A pinion shaft of 25 mm carries, in a row, the pinion's teeth, a roller bearing and a gearbox's hollow shaft. An end screw clamps them together with about 25 kN. We need the spacer that fills the 6 mm gap on each side of the bearing.

One spacer bears on the ends of 12 teeth, whose root circle is 25.5 mm and tip circle 36.7 mm; the teeth fill about six tenths of the ring. The other bears on the hollow shaft, 40 mm outside. Both touch the bearing's inner ring, which is 33 mm across, and must stay off its seal. The spacers turn with the shaft and carry no torque. Two per machine, 400 a year.

Length and bore follow from the gap and the shaft: 6 mm, and 25.2 mm so that the spacer slides over the bearing seat. The outside is the real choice. At 31 mm it stays 1 mm inside the edge of the bearing's inner ring all round, so it can't rub the seal.

The ring must also stand the clamping. After the 0.5 mm chamfers the smaller end face is 26.2 to 30 mm, or 168 mm². Against the tooth ends only about 100 mm² touches, and 25 kN gives some 250 MPa there. Mild steel S235 would be at its yield point, so it is C45.

It is turned and parted from bar, the same piece for both places. The outer edges are chamfered at both ends and the bore at one, and the surface is blackened.

The model, in build123d:

```python
"""Short sleeve."""

from build123d import *

LEAD_IN = 0.5
SHORT_SLEEVE_D, SHORT_SLEEVE_L, SLEEVE_BORE = 31, 6, 25.2


def chamfered(points):
    """A turned outline as (radius, z), with its chamfers cut."""
    corners, out = [Vector(d / 2, z) for d, z, _ in points], []
    for k, (here, (_, _, size)) in enumerate(zip(corners, points)):
        out += [here + (corners[(k + way) % len(corners)] - here).normalized() * size for way in (-1, 1)] if size else [here]
    return [(p.X, p.Y) for p in out]


def half_section(outside, inside=None):
    inside = inside or [(0, outside[0][1], 0), (0, outside[-1][1], 0)]
    with BuildSketch(Plane.XZ) as section:
        Polygon(*chamfered(outside + inside[::-1]), align=None)
    return section.sketch


def sleeve_outline(outside, bore, length):
    return [(outside, 0, LEAD_IN), (outside, length, LEAD_IN)], [(bore, 0, LEAD_IN), (bore, length, 0)]


with BuildPart() as sleeve:
    revolve(half_section(*sleeve_outline(SHORT_SLEEVE_D, SLEEVE_BORE, SHORT_SLEEVE_L)), Axis.Z)

result = sleeve.part
```
